- Hangs a walking robot's right leg: joins the hip roll drive's output to the hip pitch drive's housing.
- Datum: centre of the pitch axis; x outward, y forward, z up.
- Pitch drive: 110 mm drum along x. Its housing face lies on x = -30 and looks inward, with an 88 mm pilot boss and eight M5 threads on 100 mm. The drum runs out to x = 39; its output turns at x = -39.
- Roll drive: output face on y = -50, looking back, centred at x = 0, z = 98; 12 mm pilot, twelve M4 threads on 37 mm. A fixed plate of 41.5 mm radius surrounds this drive, its back 1 mm ahead of that face.
- The leg's crossbeam sweeps round the pitch axis at 61 mm, from 25 degrees behind straight down to 142 ahead. A 5.2 mm radius fills its corner with the cheek that the output turns, whose inner face is x = -39.
- Loads: 450 N m about x, 127 N m about y, 640 N of weight.
- Dry indoor use; 50 a year.

The ring must turn a sideways seat into a backward one, 98 mm higher, and pass 450 N m between them. At 50 a year I mill it from 7075 bar.

An 8 mm plate seats the pitch drive, with the M5 heads sunk 5 mm so that the output clears them. A 3.2 mm skirt, 40 mm long, runs round the drum from this plate. The lug to the roll drive grows from the skirt; without it, lug and plate wouldn't meet. The ring's radius is 58.5 mm, which leaves 2.5 mm to the crossbeam. But a sharp outer edge on the plate would come within 0.2 mm of the radius in the crossbeam's corner, too little for milled parts that give under load. A 1.5 mm chamfer on that edge leaves 0.8 mm.

The lug is 46 mm wide and 19 mm thick. Its weakest section runs through the four lowest screw recesses, where about 22 mm of width remains: 450,000 / (22.4 x 19² / 6) = 334 MPa, about two thirds of the alloy's yield. At its root the lug's shoulder lies 2.5 mm below the fixed plate, but a 5.2 mm radius there would come within 0.2 mm of that plate's back edge. A 3.2 mm radius leaves 0.9 mm. It raises the stress at the root, where the lug is about 40 mm wide, some 1.6 times: 1.6 x 450,000 / (40 x 19² / 6) = 299 MPa, still less than at the recesses. A 20 mm radius rounds the lug's back into the ring.

CAD program (FreeCAD, mm):

```python
"""Hip ring right."""

import math
import FreeCAD as App
import Part
from FreeCAD import Vector

LEAD_IN = 0.4  # chamfer of bores, pilots and shaft ends
CLEARANCE = {4: 4.5, 5: 5.5}
COUNTERBORE = {4: 7.6, 5: 9.2}
X, Y, Z = Vector(1, 0, 0), Vector(0, 1, 0), Vector(0, 0, 1)


def bolt_circle(centre, across, up, diameter, count):
    angles = [math.radians((k + 0.5) * 360 / count) for k in range(count)]
    return [centre + across * (diameter / 2 * math.cos(t)) + up * (diameter / 2 * math.sin(t)) for t in angles]


def belt(origin, across, up, wheels):
    """A face that runs anticlockwise round circles (u, v, radius); a negative radius is a hollow, 0 a corner."""
    tangents = []
    for (u0, v0, r0), (u1, v1, r1) in zip(wheels, wheels[1:] + wheels[:1]):
        tangents.append(math.atan2(v1 - v0, u1 - u0) - math.asin((r1 - r0) / math.hypot(u1 - u0, v1 - v0)))
    runs = []
    for k, (u, v, r) in enumerate(wheels):
        a, b = tangents[k - 1], tangents[k]
        turn = (b - a) % math.tau if r > 0 else -((a - b) % math.tau)
        angles = (a, a + turn / 2, b) if r else (a,)
        runs.append([origin + across * (u + r * math.sin(t)) + up * (v - r * math.cos(t)) for t in angles])
    edges = []
    for run, following in zip(runs, runs[1:] + runs[:1]):
        if len(run) == 3:
            edges.append(Part.Arc(*run).toShape())
        if (following[0] - run[-1]).Length > 1e-6:
            edges.append(Part.LineSegment(run[-1], following[0]).toShape())
    return Part.Face(Part.Wire(edges))


def pilot_bore(seat, way, diameter, depth):
    """A bore from the seat along way, with a lead-in at the seat."""
    r = diameter / 2
    return [Part.makeCylinder(r, depth, seat, way), Part.makeCone(r + LEAD_IN, r, LEAD_IN, seat, way)]


def clearance_holes(seats, way, m, grip, depth):
    """Through holes for the screws, counterbored beyond their grip."""
    tools = []
    for seat in seats:
        tools.append(Part.makeCylinder(CLEARANCE[m] / 2, depth, seat, way))
        tools.append(Part.makeCylinder(COUNTERBORE[m] / 2, depth - grip, seat + way * grip, way))
    return tools


# pitch drive
OUTSIDE = 110
BOSS = 88
PLATE = 8
FACE = -30  # where the drive's housing seats
SKIRT = 10

# roll drive
SEAT_RADIUS = 41.5  # of the plate that it is screwed to
PILOT = 12

HIP_DROP = 98
ROLL_FACE = -50
HIP_LUG_BACK = -69
LUG_RADIUS = 23
LUG_ROOT = 3.2  # radius at the shoulder's root, small enough to clear the roll drive's fixed plate
PLATE_EDGE = 1.5  # chamfer that clears the radius in the crossbeam's corner

radius = OUTSIDE / 2 + 3.5
front = FACE - PLATE
top = HIP_DROP + LUG_RADIUS
shelf = HIP_DROP - SEAT_RADIUS - 2.5

# lug at the back for the roll drive's output
lug = belt(X * -LUG_RADIUS, Y, Z, [
    (0, 0, radius),
    (ROLL_FACE + LUG_ROOT, shelf + LUG_ROOT, -LUG_ROOT),
    (ROLL_FACE, top, 0),
    (HIP_LUG_BACK, top, 0),
    (HIP_LUG_BACK + 20, 36, 20),
]).extrude(X * (2 * LUG_RADIUS))
outline = belt(Y * 100, X, Z, [
    (-LUG_RADIUS, -radius - 1, 0),
    (SKIRT, -radius - 1, 0),
    (SKIRT, radius - 22, 0),
    (LUG_RADIUS, radius + 18, 0),
    (0, HIP_DROP, LUG_RADIUS),
]).extrude(Y * -200)
lug = lug.common(outline)

# ring round the pitch drive
ring = Part.makeCylinder(radius, SKIRT - front, X * front, X)
ring = ring.makeChamfer(PLATE_EDGE, [e for e in ring.Edges if abs(e.CenterOfMass.x - front) < 0.01])
body = lug.fuse(ring).removeSplitter()
body = body.cut(Part.makeCylinder(OUTSIDE / 2 + 0.3, 80, X * FACE, X))

# pilot bore and screw holes of the plate that the pitch drive's housing seats on
seat = X * FACE
tools = pilot_bore(seat, X * -1, BOSS, PLATE)
tools += clearance_holes(bolt_circle(seat, Y, Z, 100, 8), X * -1, 5, 3, PLATE)

# pilot bore and screw holes of the flange that the roll drive's output turns
seat = Vector(0, ROLL_FACE, HIP_DROP)
thickness = ROLL_FACE - HIP_LUG_BACK
tools += pilot_bore(seat, Y * -1, PILOT, thickness)
tools += clearance_holes(bolt_circle(seat, X, Z, 37, 12), Y * -1, 4, 2.5, thickness)

result = body.cut(tools).removeSplitter()
Part.show(result)
```
